- Outer, lower half of a telescopic prop under an exercise machine.
- Datum: the axis of the 8 mm cross pin that locks the two halves together.
- A flat oval steel tube, 50 × 25 mm, slides inside. It needs 0.7 mm of play and a plastic liner at least 0.8 mm thick on each side.
- The liner reaches 32 mm into the mouth. It snaps into a 6 mm hole in each flat side, 14 mm above the pin.
- The inner tube always reaches at least 70 mm below the pin.
- At the bottom a round steel foot, 38 mm in diameter, is welded on. Its axis is parallel to the pin and 405 mm below it.
- Load at the foot: up to 343 N square to the flat side and 700 N along the leg; 1.5 times both without yielding.
- Lifted by hand for each height change, so weight counts.
- 30,000 a year.

Play and liner add 1.5 mm on each side of a 25 mm tube, which calls for a 28 mm bore. A flat oval tube of 60 × 30 × 1 mm gives that, with more room across the width.

The inner tube stiffens the top, so bending peaks at its end, at most 335 mm from the foot: 343 N × 0.335 m = 115 N m. With a modulus of about 1,480 mm³ that is 78 MPa, or 117 MPa at 1.5 times the load. Mild steel yields at 235 MPa, so the thin wall is enough and keeps the leg light.

The tube starts 25 mm above the pin. The pin's 8.3 mm holes go through the narrow edges, on the neutral axis.

A 38 mm hole saw notches the lower end, so the tube wraps the foot and the weld has an even gap. Sawing and drilling need only jigs. Powder coat follows the welding.

CAD program (OpenSCAD, mm):

```openscad
// Lower leg: x runs down it from the prop's upper pivot, 330 mm above the cross pin with the prop at its longest; y runs along the pin.

$fn = 96;

SLOPE = 49;
PIN_HOLE = 8.3;
FOOT_D = 38;
PIVOT_X = 894;
PIVOT_Z = -58;
STEEP = 71;
LOWER_W = 60;
LOWER_H = 30;
LOWER_WALL = 1;
LOWER_TOP = 305;
HEIGHT_PIN_X = 330;
LUG_X = 11;
LUG_HOLE = 6;
LEG_L = (PIVOT_X * sin(SLOPE) + PIVOT_Z * cos(SLOPE)) / sin(SLOPE + STEEP);

module slot(w, h) {
    hull()
        for (side = [-1, 1])
            translate([side * (w - h) / 2, 0])
                circle(d = h);
}

module oval_tube(w, h, wall, start, end) {
    translate([start, 0, 0])
        rotate([90, 0, 90])
            linear_extrude(height = end - start)
                difference() {
                    slot(w, h);
                    slot(w - 2 * wall, h - 2 * wall);
                }
}

module cross_pin(turn, x, d) {
    translate([x, 0, 0])
        rotate(turn)
            cylinder(h = 2 * LOWER_W, d = d, center = true);
}

module leg() {
    difference() {
        oval_tube(LOWER_W, LOWER_H, LOWER_WALL, LOWER_TOP, LEG_L);
        cross_pin([90, 0, 0], HEIGHT_PIN_X, PIN_HOLE);
        cross_pin([90, 0, 0], LEG_L, FOOT_D);
        cross_pin([0, 0, 0], LOWER_TOP + LUG_X, LUG_HOLE);
    }
}

leg();
```
